Chassis inside a foam toy quadcopter. Datum: middle of the rotors, y aft, z from the floor.

- Motors: 8 × 20 mm cans, upright at (0, ±59) and (±52, 0), shoulders at z 32.4. Each pulls 0.37 N and twists up to 3.1 mN m, runs warm and has two 0.8 mm leads. Neighbours turn opposite ways and need different propellers.
- Foam body above: pocket 45 × 59 with its roof at z 30.5; bay 35 × 48 to z 43; ring seats of 64.6 mm diameter round the motors; caps at (±90, 0), (±52, ±35), z 38.4, and (±32, −41.5), z 40.4.
- Flight board: 30 × 44, underside z 34, holes (±11.8, ±13.5), grommet tops z 35.4.
- Belly cover: rim z 29.6, floor z 24, fixings (±18, 25), (±18, −22.5).
- Sensor neck: 16.2 mm square, on z 40.5 at y −2, fixings 5.2 fore and aft, lead between, 1.8 mm keyhole at (5, 3.6).
- Floating battery plug: 9 × 5.2 at (−7.5, 23.2), top z 29.55.
- Light strips on the rings: two 0.6 mm leads each, down through notches in the foam at (−5.5, −26), (5.5, 26), (19, −5.5) and (−19, 5.5).
- Screws: 1.4 mm tapping, 7 long for the flight board, 5 long for caps, cover and neck.
- 1 m falls; 100,000 a year.

Everything heavy meets here, so one injection moulding in ABS holds it all in position. ABS is stiff and bonds well to the foam.

A 0.9 mm deck carries a downward-open tray for the flight board. Four arms drop from the deck to the motor pods. Each is an inverted channel 5.4 mm wide, deep enough for stiffness, and it carries the leads. Two nibs 1.4 mm apart pinch them. Struts tie each pod to its ring, which spreads a knock into the foam.

Each pod is a split sleeve with a 7.7 mm bore at its foot, so the 8 mm can spreads it and is gripped. Four bumps add grip higher up. Toes carry the can and two claws hook over its shoulder. Vents cool it.

Posts and bosses stand along the tool's opening direction. Two roof ribs locate the neck, a pin keys it, and three ribs under the deck nest the plug. One or two pips on each arm show which propeller belongs there.

The model, in CadQuery:

```python
"""Frame."""

import math
import cadquery as cq

ROTOR_X, ROTOR_Y = 52, 59
ROTORS = {"nose": (0, -ROTOR_Y, 90), "left": (ROTOR_X, 0, 180), "tail": (0, ROTOR_Y, 270), "right": (-ROTOR_X, 0, 0)}  # x, y, heading of u; u runs from the rotor's axis toward the middle of the craft, v across it
DUCTS = [cq.Location(cq.Vector(x, y, 0), cq.Vector(0, 0, 1), turn) for x, y, turn in ROTORS.values()]
DUCT_R = 29.5
HANDS = ["CW", "CCW", "CW", "CCW"]
PIPS, PIP_D, PIP_H, PIP_PITCH = {"CW": 1, "CCW": 2}, 1, 0.3, 2  # a propeller goes on the arm that has as many pips as its blades
WALL = 0.9
INSIDE_R = 0.3
DRAFT = 1
SCREW_SHORT = 5
PILOT_D = 1.1
SCREW_HOLE_D = 1.6
BOSS_D = 3.1
BAY_TOP = 43
DECK_Z, DECK_TOP = 29.6, 30.5
DECK_W, DECK_L, DECK_R = 44, 58, 4
RING_IN, RING_OUT = 30.3, 31.8
TRAY_W, TRAY_L, TRAY_R, ROOF_Z, ROOF_TOP = 34, 47, 5, 39.6, 40.5
TRAY_NOTCH_Z = 31.5
TRAY_NOTCHES = [(40, 12, 0, -22.7), (40, 12, 0, 22.7), (16, 8, 0, -16.2), (12, 14, 15.2, -2), (12, 14, -15.2, -2)]  # width, length, x, y
GATE_POST_AT, GATE_POST_D = (0, 8.6), 3.2  # the sprue is cut off on it
POD_D, POD_Z, POD_TOP, POD_BOTTOM = 10.4, 23.5, 33.6, 11.4
POD_BORE, POD_SEAT, POD_SEAT_D, POD_SEAT_GAP = 7.7, 1, 6.4, 3.8  # a split sleeve, drawn relaxed: the 8 mm can spreads its fingers, and its rim stands on four toes
POD_GRIPS, POD_GRIP_Z, POD_GRIP_R, POD_CRUSH = (55, 125, 235, 305), 29.5, 2, 0.15  # four bumps on the upper fingers keep the can upright and from turning
POD_RIBS, POD_RIB_R, POD_WINDOW_W, POD_WINDOW_Z = (50, 135, 225, 310), 6.2, 2.6, 26
POD_SLIT, POD_VENT_W, POD_VENT_Z = 1.6, 4.2, 19.4  # slits, windows and vents bare a third of the can to the rotor's wash
CLAW_W, CLAW_SLOT, CLAW_ROOT, CLAW_CATCH, CLAW_BORE = 2.4, 1.2, 24.6, 0.55, 7.95  # two claws hook over the can's shoulder
ARM_W, ARM_CHANNEL, ARM_DEEP, ARM_KNEE, ARM_END, ARM_PIP_U = 5.4, 3.3, 3, 29, 32, 26.5
TRAP_U, TRAP_GAP = 17, 1.4  # two nibs in the channel pinch the motor's leads
STRUTS, STRUT_H, STRUT_KNEE = (135, 225), 1.8, 13
STUDS = [(s * x, y, lift) for s in (1, -1) for x, y, lift in ((90, 0, 0), (52, -35, 0), (52, 35, 0), (32, -41.5, 2))]  # x, y, lift above STUD_Z
STUD_Z = 38.4
STUD_SOCKET = 0.5
POST_CORE_D = 1.5
LUG_D = 4
LIGHT_HOLE_AT, LIGHT_HOLE_D, LIGHT_SLIT = (33, 5.5), 2.6, 1.2  # u, v; the leads go in sideways through the slit
COVER_SCREWS = [(s * (DECK_W / 2 - DECK_R), y) for s in (1, -1) for y in (25, -22.5)]  # uneven, so that the cover seats one way only
MOTOR_D = 8
MOTOR_L = 20
MOTOR_Z = POD_BOTTOM + POD_SEAT + MOTOR_L
BOARD_T = 0.8
BOARD_Z = 34
BOARD_HOLES = [(s * 11.8, t * 13.5) for s in (1, -1) for t in (1, -1)]
GROMMET_LIP = 0.6
FLOOR_TOP = 24
POWER_X = -7.5
POWER_Y = 23.2
POWER_W = 7.4
POWER_D = 3.6
SHROUD = 0.8
POWER_FLOAT = 0.25
NEST_Z = 26.6
HEAD_Y = -2
NECK_W = 17
NECK_SCREW_Y, LEAD_HOLE = 5.2, (12, 6)
NECK_KEY_AT = (5, 5.6)
KEY_D = 1.6


def lean(height, draft=DRAFT):
    return abs(height) * math.tan(math.radians(draft))


def group(parts):
    """Separate parts as one object."""
    return cq.Workplane(obj=cq.Compound.makeCompound([part.val() for part in parts]))


def at_ducts(part):
    """The part, once at each duct."""
    return cq.Workplane(obj=cq.Compound.makeCompound([part.val().moved(duct) for duct in DUCTS]))


def turned(part, angle):
    return part.rotate((0, 0, 0), (0, 0, 1), angle)


def slab(w, l, r, z0, z1, at=(0, 0), draft=DRAFT):
    """A rounded block, w x l at z0, that narrows by its draft toward z1."""
    inset = lean(z1 - z0, draft)
    start = cq.Sketch().rect(w, l).vertices().fillet(r)
    end = cq.Sketch().rect(w - 2 * inset, l - 2 * inset).vertices().fillet(max(r - inset, 0.1))
    return (
        cq.Workplane("XY", origin=(*at, z0))
        .placeSketch(start, end.moved(cq.Location(cq.Vector(0, 0, z1 - z0))))
        .loft(ruled=True)
    )


def peg(d, z0, z1, at=(0, 0), draft=DRAFT):
    """A round post, d across at z0, that narrows by its draft toward z1."""
    (low, r_low), (high, r_high) = sorted([(z0, d / 2), (z1, d / 2 - lean(z1 - z0, draft))])
    base = cq.Vector(*at, low)
    if not draft:
        return cq.Workplane(obj=cq.Solid.makeCylinder(d / 2, high - low, base))
    return cq.Workplane(obj=cq.Solid.makeCone(r_low, r_high, high - low, base))


def brick(x0, x1, y0, y1, z0, z1):
    return cq.Workplane("XY", origin=(min(x0, x1), min(y0, y1), min(z0, z1))).box(abs(x1 - x0), abs(y1 - y0), abs(z1 - z0), centered=False)


def stud_lugs(width):
    """The lugs that reach from the duct rings to the retainers."""
    lugs = []
    for x, y, _ in STUDS:
        cx, cy, _ = min(ROTORS.values(), key=lambda rotor: math.dist(rotor[:2], (x, y)))
        share = (RING_IN + LUG_D / 2 + 0.5) / math.dist((cx, cy), (x, y))
        ax, ay = cx + (x - cx) * share, cy + (y - cy) * share
        lugs.append(
            cq.Workplane("XY", origin=((ax + x) / 2, (ay + y) / 2, DECK_Z))
            .slot2D(math.dist((ax, ay), (x, y)) + width, width, math.degrees(math.atan2(y - ay, x - ax)))
            .extrude(DECK_TOP - DECK_Z)
        )
    return group(lugs)


def arm_band(above, below, width, start):
    """A band along an arm, from above to below the middle of its web: level at the deck, then curving down to the pod."""
    level = (DECK_Z + DECK_TOP) / 2
    foot = POD_D / 2 + 1
    run, drop = ARM_KNEE - foot, level - POD_Z
    bend_r = (run**2 + drop**2) / (2 * drop)
    half = math.atan2(drop, run)
    mid_x, mid_z = ARM_KNEE - bend_r * math.sin(half), level - bend_r * (1 - math.cos(half))
    return (
        cq.Workplane("XZ")
        .moveTo(ARM_END, level + above)
        .lineTo(ARM_KNEE, level + above)
        .threePointArc((mid_x, mid_z + above), (foot, POD_Z + above))
        .lineTo(start, POD_Z + above)
        .lineTo(start, POD_Z + below)
        .lineTo(foot, POD_Z + below)
        .threePointArc((mid_x, mid_z + below), (ARM_KNEE, level + below))
        .lineTo(ARM_END, level + below)
        .close()
        .extrude(width / 2, both=True)
    )


def claw_band():
    """Runs up between the toes to the claws, so that the tool can form both."""
    return slab(2 * POD_D, POD_SEAT_GAP, 0.1, POD_BOTTOM - 1, MOTOR_Z + 0.2, draft=1.5)


def claw_relief():
    """The motor's room under the claws, drafted downward."""
    return claw_band().intersect(peg(CLAW_BORE, MOTOR_Z + 0.5, POD_BOTTOM - 2, draft=-0.55))


def pod_bore():
    """The motor's room over the toes, drafted upward."""
    bore = peg(POD_BORE, MOTOR_Z - MOTOR_L, POD_TOP + 1, draft=-0.55).cut(claw_band())
    grip = cq.Workplane("XY", origin=(MOTOR_D / 2 - POD_CRUSH + POD_GRIP_R, 0, POD_GRIP_Z)).sphere(POD_GRIP_R)
    for turn in POD_GRIPS:
        bore = bore.cut(turned(grip, turn))
    return bore


def pod():
    """One motor pod with its arm, struts and ring."""
    web = (DECK_TOP - DECK_Z) / 2
    unit = peg(POD_D, POD_Z, POD_TOP, draft=0.55).union(peg(POD_D, POD_Z, POD_BOTTOM, draft=1.3))
    unit = unit.edges(">Z").fillet(0.3)
    for turn in POD_RIBS:
        for end in (POD_TOP - 2.5, POD_BOTTOM + 3):
            unit = unit.union(turned(slab(2, WALL + 0.2, 0.3, POD_Z, end, (POD_RIB_R - 1, 0), 0.6), turn))
    arm = arm_band(web, -web - ARM_DEEP, 2 * ARM_W, 3).intersect(slab(100, ARM_W, 0.5, DECK_TOP, POD_BOTTOM, draft=0.6))
    channel = arm_band(-web, -web - ARM_DEEP - 1, 2 * ARM_W, 2).intersect(slab(100, ARM_CHANNEL, 0.5, DECK_TOP, POD_BOTTOM, draft=-0.6))  # carries the motor's leads
    for side in (1, -1):
        channel = channel.cut(brick(TRAP_U - 0.5, TRAP_U + 0.5, side * TRAP_GAP / 2, side * ARM_W, POD_BOTTOM, DECK_TOP))
    unit = unit.union(arm.cut(channel))
    strut = (
        cq.Workplane("XZ")
        .polyline([(POD_D / 2, POD_Z - STRUT_H / 2), (STRUT_KNEE, POD_Z - STRUT_H / 2), (RING_IN + 0.2, DECK_TOP - STRUT_H), (RING_OUT - 0.4, DECK_Z), (RING_OUT - 0.4, DECK_TOP),
                   (RING_IN + 0.2, DECK_TOP), (STRUT_KNEE, POD_Z + STRUT_H / 2), (POD_D / 2, POD_Z + STRUT_H / 2)])
        .close()
        .extrude(WALL / 2, both=True)
    )
    for turn in STRUTS:
        unit = unit.union(turned(strut, turn))
    unit = unit.union(cq.Workplane("XY", origin=(0, 0, DECK_Z)).circle(RING_OUT).circle(RING_IN).extrude(DECK_TOP - DECK_Z))
    # The motor goes in from above, past two claws, and stands on the toes
    bore = CLAW_BORE / 2
    lead_in = cq.Workplane(obj=cq.Solid.makeCone(bore, bore + 0.6, 1.2, cq.Vector(0, 0, POD_TOP - 0.7)))
    for room in (pod_bore(), lead_in, claw_relief(), peg(POD_SEAT_D, POD_BOTTOM - 1, POD_Z, draft=0)):
        unit = unit.cut(room)
    tip, under = MOTOR_D / 2 - CLAW_CATCH, MOTOR_Z + 0.05
    claws = (
        cq.Workplane("XZ")
        .polyline([(tip, under), (bore + 0.45, under), (bore + 0.45, POD_TOP), (bore + 0.15, POD_TOP), (tip, under + 0.3)])
        .close()
        .revolve(360, (0, 0, 0), (0, 1, 0))
        .intersect(brick(-POD_D, POD_D, -CLAW_W / 2 - 0.3, CLAW_W / 2 + 0.3, MOTOR_Z, POD_TOP))
    )
    unit = unit.union(claws)
    for side in (1, -1):
        unit = unit.cut(slab(POD_D + 1, CLAW_SLOT + 0.1, 0.3, POD_TOP + 0.5, CLAW_ROOT, (0, side * (CLAW_W + CLAW_SLOT) / 2), 0.6))
    # Windows and vents; one slit runs right through, lets the sleeve spring and the leads slip in
    unit = unit.cut(slab(POD_WINDOW_W, POD_D + 2, 0.3, POD_TOP + 0.5, POD_WINDOW_Z))
    unit = unit.cut(slab(POD_SLIT + 0.3, POD_D + 2, 0.3, POD_BOTTOM - 0.5, POD_VENT_Z))
    unit = unit.cut(slab(POD_D + 2, POD_VENT_W, 0.3, POD_BOTTOM - 0.5, POD_VENT_Z))
    for end in (POD_TOP, POD_BOTTOM):
        unit = unit.cut(slab(POD_SLIT, POD_D / 2, 0.3, POD_Z, end, (0, POD_D / 2 - 1), -0.6))
    return unit


def tray_notches():
    return [slab(w, l, 2, ROOF_TOP + 0.1, TRAY_NOTCH_Z, at) for w, l, *at in TRAY_NOTCHES]


def post_cores():
    return group([peg(POST_CORE_D + 0.1, DECK_Z, STUD_Z + lift - SCREW_SHORT + 1, (x, y), 0.55) for x, y, lift in STUDS])


def make_frame():
    frame = (
        cq.Workplane("XY", origin=(0, 0, DECK_Z))
        .rect(DECK_W, DECK_L)
        .extrude(DECK_TOP - DECK_Z)
        .edges("|Z")
        .fillet(DECK_R)
        .union(stud_lugs(LUG_D))
        .union(at_ducts(pod()))
    )
    pips = [
        peg(PIP_D, DECK_TOP - 0.6, DECK_TOP + PIP_H, (ARM_PIP_U - k * PIP_PITCH, 0), 5).val().moved(duct)
        for duct, hand in zip(DUCTS, HANDS)
        for k in range(PIPS[hand])
    ]
    frame = frame.union(cq.Workplane(obj=cq.Compound.makeCompound(pips)))
    # The tray, open downward
    frame = frame.union(slab(TRAY_W + 0.04, TRAY_L + 0.04, TRAY_R, DECK_Z, ROOF_TOP))
    frame = frame.cut(slab(TRAY_W - 2 * WALL, TRAY_L - 2 * WALL, TRAY_R - WALL, DECK_Z, ROOF_Z).edges(">Z").fillet(INSIDE_R))
    for notch in tray_notches():
        frame = frame.cut(notch)
    # Two ribs stiffen the roof and locate the head's neck
    frame = frame.union(group([slab(TRAY_W - 2, WALL + 0.1, 0.3, ROOF_TOP, BAY_TOP - 0.5, (0, HEAD_Y + side * (NECK_W / 2 + 0.3))) for side in (1, -1)]))
    frame = frame.union(peg(GATE_POST_D, ROOF_TOP, BAY_TOP - 0.5, GATE_POST_AT))
    frame = frame.union(peg(KEY_D, ROOF_TOP, BAY_TOP - 0.5, (NECK_KEY_AT[0], HEAD_Y + NECK_KEY_AT[1]), 3))
    # Three ribs under the deck make a nest for the battery plug
    across, behind = (size / 2 + SHROUD + POWER_FLOAT + 0.6 for size in (POWER_W, POWER_D))
    frame = frame.union(group([slab(1.2, POWER_D, 0.3, DECK_Z, NEST_Z, (POWER_X + side * across, POWER_Y + 1.3), 4) for side in (1, -1)]))
    frame = frame.union(slab(POWER_W - 2, 1.2, 0.3, DECK_Z, NEST_Z, (POWER_X, POWER_Y + behind), 4))
    # Bosses for board and cover, posts for the retainers, and their holes
    board_seat = BOARD_Z + BOARD_T + GROMMET_LIP
    posts = [((x, y), STUD_Z + STUD_SOCKET + lift) for x, y, lift in STUDS]
    frame = frame.union(group([peg(BOSS_D + 0.15, ROOF_Z, board_seat, at) for at in BOARD_HOLES] + [peg(BOSS_D + 0.15, DECK_Z, FLOOR_TOP, at) for at in COVER_SCREWS]))
    frame = frame.union(group([peg(BOSS_D + 0.15, DECK_TOP, top, at, 0.55) for at, top in posts]))
    frame = frame.cut(group([peg(PILOT_D + 0.05, board_seat, ROOF_TOP, at, 0.55) for at in BOARD_HOLES] + [peg(PILOT_D + 0.05, FLOOR_TOP, DECK_TOP, at, 0.55) for at in COVER_SCREWS]))
    frame = frame.cut(group([peg(PILOT_D + 0.05, top, DECK_TOP, at, 0.55) for at, top in posts]))
    frame = frame.cut(post_cores())
    u, v = LIGHT_HOLE_AT
    light_hole = peg(LIGHT_HOLE_D, DECK_Z, DECK_TOP, (u, v), 0).union(brick(DUCT_R - 1, u, v - LIGHT_SLIT / 2, v + LIGHT_SLIT / 2, DECK_Z, DECK_TOP))
    frame = frame.cut(at_ducts(light_hole))
    neck_holes = (
        cq.Workplane("XY", origin=(0, HEAD_Y, ROOF_Z))
        .rect(*LEAD_HOLE)
        .extrude(WALL)
        .edges("|Z")
        .fillet(1)
        .union(
            cq.Workplane("XY", origin=(0, HEAD_Y, ROOF_Z))
            .pushPoints([(0, -NECK_SCREW_Y), (0, NECK_SCREW_Y)])
            .circle(SCREW_HOLE_D / 2)
            .extrude(WALL)
        )
    )
    return frame.cut(neck_holes)


result = make_frame()
```
